On top of a chiller's water tank we need a layer that stops the cold plastic from sweating and also cushions the two steel clamps that hold the tank down; one per machine, 300 a year. The tank's top is 380 x 136 mm with edges rounded to 12 mm, and from its centre, x to the right and y to the back, a filler neck with a 76 mm flange stands at (-82, -6) and a 40 mm level switch boss at (46, 0), both already in place. A spill tray lies 6.6 mm above the top, and each clamp's lip reaches 30 mm in from the tank's end, 4 mm above the plastic, where it must press without touching the tank. A groove 16 mm wide and 4 mm deep crosses the tank's top at x = 0, from front to back, and the 6 mm foam round the tank's sides ends 12 mm below the top.

One soft layer can insulate the tank and act as the spring under its clamps. Closed-cell foam does both: moist air can't get through to the cold plastic, and it pushes back when squeezed. It is die cut, self-adhesive sheet.

The thickness of 6 mm lies between two limits. Under the spill tray it leaves 0.6 mm free. Under the clamps it is squeezed to 4 mm, so a tank that comes out a little low is still held.

The blanket measures 392 x 148 mm with 18 mm corners, which is the tank's top and the 6 mm foam round its sides. Under each clamp's lip, 18 mm of it lies on the flat of the top, where it is squeezed against the plastic.

The two holes are 74 and 38 mm, each 2 mm smaller than the flange or boss it goes round. The foam is stretched over them and closes tightly, so no bare ring of plastic is left to sweat.

The blanket reaches that far out to cover the tank's edge. One of 356 x 112 mm, the flat of the top alone, would leave a band of plastic 19 mm wide bare all round, between the blanket and the foam on the sides, and the groove would let moist air in under it. The side foam's designer is asked to raise that foam by 12 mm to the level of the top, and to have it fitted before the blanket, so that the blanket lies on it and sticks to it all round. That closes both the edge and the groove.

The part in build123d (millimetres):

```python
"""Tank blanket. It covers the tank's top and the foam round its sides, stretched over neck and boss."""

from build123d import *

Z = Vector(0, 0, 1)
ORIGIN = Vector(0, 0, 0)
CUT = Mode.SUBTRACT
SHELF_TOP = 532
HATCH_AT = (-88, 419)
JACKET_GRIP = 2
TANK_SIZE = (380, 136, 96)
TANK_CORNER = 12
TANK_FOAM = 6
TANK_AT = Vector(-6, 435, SHELF_TOP + TANK_FOAM)
NECK_FLANGE_D = 76
NECK_AT = (HATCH_AT[0] - TANK_AT.X, -6)
LEVEL_AT = (46, 0)
LEVEL_BOSS_D = 40


def span(size, at=(0, 0)):
    return at[0] - size[0] / 2, at[0] + size[0] / 2, at[1] - size[1] / 2, at[1] + size[1] / 2


def block(x0, x1, y0, y1, z0, z1, corner=0, mode=Mode.ADD):
    """A rectangle, with round corners if given, extruded along z."""
    with BuildSketch(Plane.XY.offset(z0)) as outline:
        with Locations(((x0 + x1) / 2, (y0 + y1) / 2)):
            if corner:
                RectangleRounded(abs(x1 - x0), abs(y1 - y0), corner)
            else:
                Rectangle(abs(x1 - x0), abs(y1 - y0))
    extrude(outline.sketch, z1 - z0, mode=mode)


def boss(d, start, end, at=ORIGIN, axis=Z, mode=Mode.ADD):
    """A cylinder from start to end, measured from at along axis."""
    add(Solid.make_cylinder(d / 2, abs(end - start), Plane(Vector(at) + axis * min(start, end), z_dir=axis)), mode=mode)


def bore(d, start, end, at=ORIGIN, axis=Z):
    boss(d, start, end, at, axis, CUT)


with BuildPart() as part:
    block(*span([size + 2 * TANK_FOAM for size in TANK_SIZE[:2]]), 0, TANK_FOAM, corner=TANK_CORNER + TANK_FOAM)
    bore(NECK_FLANGE_D - JACKET_GRIP, 0, TANK_FOAM, NECK_AT)
    bore(LEVEL_BOSS_D - JACKET_GRIP, 0, TANK_FOAM, LEVEL_AT)

result = part.part
```
